In a delta robot each pair of forearm rods hangs on a short shaft at the elbow and another at the wrist: six per machine, 1,200 a year. Please design that shaft.

Measured from its middle: it turns in two flanged ball bearings of 6 mm bore, whose inner rings end at ±12.1 mm. A bowed washer outside each ring needs a stop 0.5 mm further out to preload the pair. At ±27 mm a 3 mm hardened pin crosses the shaft at right angles, and a rod's fork swings on it by 40° each way. The fork's slot is 6.1 mm wide and slides on over the shaft's end.

Each rod pushes or pulls with up to 67 N, reversing at every pick. No joint may have play. A rod must come off on site with hand tools, so the pins have to be both locked and removable. Dusty air, no lubrication by the user.

Play is the enemy here, so the bearing seats are ground to 5.98 mm. The 0.02 mm gap is for retaining compound, which bonds the inner rings. Free-cutting 303 stainless turns and taps well and doesn't rust in a hire fleet.

Clip grooves start at ±12.6 mm and give the washers their stop. At 5 mm diameter they are the weakest section: 67 × 14.4 / 12.3 = 78 MPa. The load reverses at every pick, and a groove this sharp counts about 2.5 times in fatigue: 78 × 2.5 = 195 MPa, against some 240 MPa that 303 bears in endless reversals. That holds, with little to spare.

From ±18 mm outward two flats bring the shaft to 5 mm, so the fork's 6.1 mm slot has 0.55 mm on each side, and the pin hole starts on a flat face. The 3 mm holes are reamed at ±27 mm.

Each end has an M3 thread that breaks into the pin hole. A set screw there locks the pin, and a hex key loosens it. The overall length of 65 mm leaves just room for that screw.

CAD program (FreeCAD, mm):

```python
"""Cross shaft."""

import FreeCAD as App
import Part
from FreeCAD import Vector


PITCH = {2.5: 0.45, 3: 0.5, 4: 0.7, 5: 0.8, 6: 1}  # ISO 261 coarse threads
LEAD_IN = 0.5
ROD_HALF = 27
BOSS_W = 22
SHAFT_BEARING, FORK_BEARING = (6, 13, 5, 15, 1.1, 8.2, 11), (3, 7, 3, 8.1, 0.8, 4.2, 5.8)
SHAFT_D, _, _, _, FLANGE_T, *_ = SHAFT_BEARING
PIN_D = FORK_BEARING[0]
SHAFT_FIT = 0.02
SHAFT_L = 65
WASHER_GAP = 0.5
CLIP_Z, CLIP_GROOVE_D, CLIP_GROOVE_W = BOSS_W / 2 + FLANGE_T + WASHER_GAP, 5, 0.75
FLATS = 5
FLATS_FROM = 18
PIN_LEAD_IN = 0.3
PIN_GRUB_THREAD = 5


def block(x0, x1, y0, y1, z0, z1):
    corner = Vector(min(x0, x1), min(y0, y1), min(z0, z1))
    return Part.makeBox(abs(x1 - x0), abs(y1 - y0), abs(z1 - z0), corner)


def tapped(shape, point, direction, d, depth):
    """Blind threads, with the tap drill three pitches deeper."""
    shape = shape.cut(Part.makeCylinder(d / 2, depth, point, direction))
    return shape.cut(Part.makeCylinder((d - PITCH[d]) / 2, depth + 3 * PITCH[d], point, direction))


def lead_in(point, direction, d, width=0.3):
    """Chamfer at the mouth of a hole that goes along the direction."""
    return Part.makeCone(d / 2 + width, d / 2, width, point, direction)


def turned(profile):
    """A body of revolution about z through corners (diameter, z)."""
    points = [Vector(d / 2, 0, z) for d, z in profile]
    face = Part.Face(Part.makePolygon(points + points[:1]))
    return face.revolve(Vector(0, 0, 0), Vector(0, 0, 1), 360)


def shaft_profile():
    d, end, g0, g1 = SHAFT_D - SHAFT_FIT, SHAFT_L / 2, CLIP_Z, CLIP_Z + CLIP_GROOVE_W
    half = [(d, g0), (CLIP_GROOVE_D, g0), (CLIP_GROOVE_D, g1), (d, g1), (d, end - LEAD_IN), (d - 2 * LEAD_IN, end), (0, end)]
    return [(a, -z) for a, z in half[::-1]] + half


def make_cross_shaft():
    p = turned(shaft_profile())
    for side in (-1, 1):
        for end in (-1, 1):
            p = p.cut(block(-SHAFT_D, SHAFT_D, side * FLATS / 2, side * SHAFT_D, end * FLATS_FROM, end * SHAFT_L))
    for end in (1, -1):
        p = tapped(p, Vector(0, 0, end * SHAFT_L / 2), Vector(0, 0, -end), 3, PIN_GRUB_THREAD)
    for z in (-ROD_HALF, ROD_HALF):
        p = p.cut(Part.makeCylinder(PIN_D / 2, 2 * SHAFT_D, Vector(0, -SHAFT_D, z), Vector(0, 1, 0)))
        p = p.cut(lead_in(Vector(0, -FLATS / 2, z), Vector(0, 1, 0), PIN_D, PIN_LEAD_IN))
    return p.removeSplitter()


result = make_cross_shaft()
Part.show(result)
```
